Grip, seal and strain relief behind a small M8 plug. Positions run backwards from the front end of your part.

A nylon contact carrier, 6.0 mm across, enters by 7.8 mm. It has three ring grooves, 1.2 mm wide and down to 5.4 mm, at 1.6, 3.9 and 6.2 mm. Behind it stand three solder cups, 1.4 mm across and 2.2 mm long, on a 3.4 mm circle, a quarter turn from one to the next, with cores running to a 2.9 mm polyurethane cable whose jacket ends at 15.8 mm. All of this is already wired. A rubber ring, 8 mm outside, presses on the front face.

The user must feel which way round the plug goes: mark the side of the middle pin. The cable is pulled with 20 N and bent sideways. Room is 11 mm across and 32 mm long. IP68, oil, -20 to +60 °C, 500,000 a year.

Everything inside is already soldered, so the body is injection moulded round it. TPU suits the polyurethane jacket, seals round it and stays flexible in the cold.

The body is 26.8 mm long. The front is 8.3 mm across, which leaves 1.15 mm of wall over the carrier and, inside a 0.3 mm rounded edge, a flat face 7.7 mm across for the rubber ring. TPU fills the carrier's three grooves, which lock and seal it. At the rear, 11 mm of jacket is embedded: 20 N over π x 2.9 x 11 = 100 mm2 is 0.2 MPa on the bond.

A cone leads down to a 6.8 mm tail. Four round grooves in it deepen from 0.25 to 0.7 mm toward the cable, so the tail grows softer step by step and the bend is spread. At the deepest groove 1.25 mm of wall remains.

A raised oval, 4.0 mm long and 0.35 mm high, lies over the middle pin. The tool parts through the axis.

CAD program (CadQuery, mm):

```python
"""Plug body; x runs forward from the tail's end, so the front face is at BODY_L."""

import cadquery as cq

CABLE_D = 2.9
CORE_ROOM = 1.2
PLUG_STRIP_X = 11
PLUG_L = 41
TAIL_D, TAIL_L, CONE_END, GRIP_D, BODY_L, BODY_R = 6.8, 10.6, 16, 8.3, 26.8, 0.3
RING_GAP = 0.8
GROOVES = [(2.7, 1.6, 0.7), (5.3, 1.3, 0.55), (7.6, 1.1, 0.4), (9.4, 0.8, 0.25)]  # x, width, depth
MARK_X, MARK_L, MARK_W, MARK_H = 21.3, 4.6, 1.4, 0.35
SLEEVE_L, LIP_D, LIP_R = 11.9, 6.8, 0.3
SLEEVE_X = BODY_L + RING_GAP
LIP_L = PLUG_L - SLEEVE_X - SLEEVE_L
CARRIER_L = 22
CARRIER_D = 6.1
CUP_DEPTH = 6.5
SHANK_D, SHANK_LEAD = 6, 1  # the carrier within this body; it widens only in front of it
KEYING_XS, KEYING_W, KEYING_D = (1.6, 3.9, 6.2), 1.2, 5.4
PIN_CIRCLE = 3.4
BARREL_D = 1.4
BARREL_L = 2.2
PINS = {"1": (-PIN_CIRCLE / 2, 0), "4": (0, PIN_CIRCLE / 2), "3": (PIN_CIRCLE / 2, 0)}  # y, z
CARRIER_X = PLUG_L - CARRIER_L
PIN_X = CARRIER_X - BARREL_L


def rod(d, x0, x1, y=0, z=0):
    """A cylinder along x."""
    return cq.Workplane("YZ", origin=(x0, y, z)).circle(d / 2).extrude(x1 - x0)


def carrier_outside():
    """The contact carrier, with x from its rear; three ring grooves lock and seal the plug's body on."""
    floor = CARRIER_L - CUP_DEPTH
    carrier = (
        cq.Workplane("XY")
        .polyline([(0, 0), (CARRIER_L - LIP_L, 0), (CARRIER_L - LIP_L, CARRIER_D / 2), (floor, CARRIER_D / 2),
                   (floor - SHANK_LEAD, SHANK_D / 2), (0, SHANK_D / 2)])
        .close()
        .revolve(360, (0, 0, 0), (1, 0, 0))
        .union(rod(LIP_D, CARRIER_L - LIP_L, CARRIER_L))
        .faces(">X").edges().fillet(LIP_R)
    )
    for x in KEYING_XS:
        ring = (
            cq.Workplane("YZ", origin=(x - KEYING_W / 2, 0, 0))
            .circle(LIP_D / 2)
            .circle(KEYING_D / 2)
            .extrude(KEYING_W)
        )
        carrier = carrier.cut(ring)
    return carrier


def plug_contents():
    """The room that jacket, fanned cores, solder cups and carrier take in the plug's body."""
    contents = rod(CABLE_D, 0, PLUG_STRIP_X)
    for y, z in PINS.values():
        core = (
            cq.Workplane("YZ", origin=(PLUG_STRIP_X, 0, 0))
            .moveTo(0.3 * y, 0.3 * z).circle(CORE_ROOM / 2)
            .workplane(offset=PIN_X - 1 - PLUG_STRIP_X)
            .moveTo(y, z).circle(CORE_ROOM / 2)
            .workplane(offset=1)
            .moveTo(y, z).circle(CORE_ROOM / 2)
            .loft(ruled=True)
        )
        contents = contents.union(core).union(rod(BARREL_D, PIN_X, CARRIER_X, y, z))
    return contents.union(carrier_outside().translate((CARRIER_X, 0, 0)))


def plug_outside():
    half = cq.Sketch().polygon([
        (0, 0), (BODY_L, 0), (BODY_L, GRIP_D / 2),
        (CONE_END, GRIP_D / 2), (TAIL_L, TAIL_D / 2), (0, TAIL_D / 2), (0, 0),
    ])
    for x, width, depth in GROOVES:
        r = width**2 / (8 * depth) + depth / 2
        half = half.push([(x, TAIL_D / 2 - depth + r)]).circle(r, mode="s").reset()
    ribs = cq.selectors.BoxSelector((-1, TAIL_D / 2 - 0.01, -1), (TAIL_L - 0.1, TAIL_D / 2 + 0.01, 1))
    grip_end = cq.selectors.NearestToPointSelector((BODY_L, GRIP_D / 2, 0))
    half = half.vertices(ribs + grip_end).fillet(BODY_R).reset()
    body = cq.Workplane("XY").placeSketch(half).revolve(360, (0, 0, 0), (1, 0, 0))

    # The raised mark lies over pin 4
    mark = (
        cq.Workplane("XY", origin=(MARK_X, 0, GRIP_D / 2 + MARK_H - MARK_W / 2))
        .moveTo(MARK_L / 2, 0)
        .ellipseArc(MARK_L / 2, MARK_W / 2, 0, 180)
        .close()
        .revolve(360, (0, 0, 0), (1, 0, 0))
    )
    return body.union(mark)


result = plug_outside().cut(plug_contents())
```
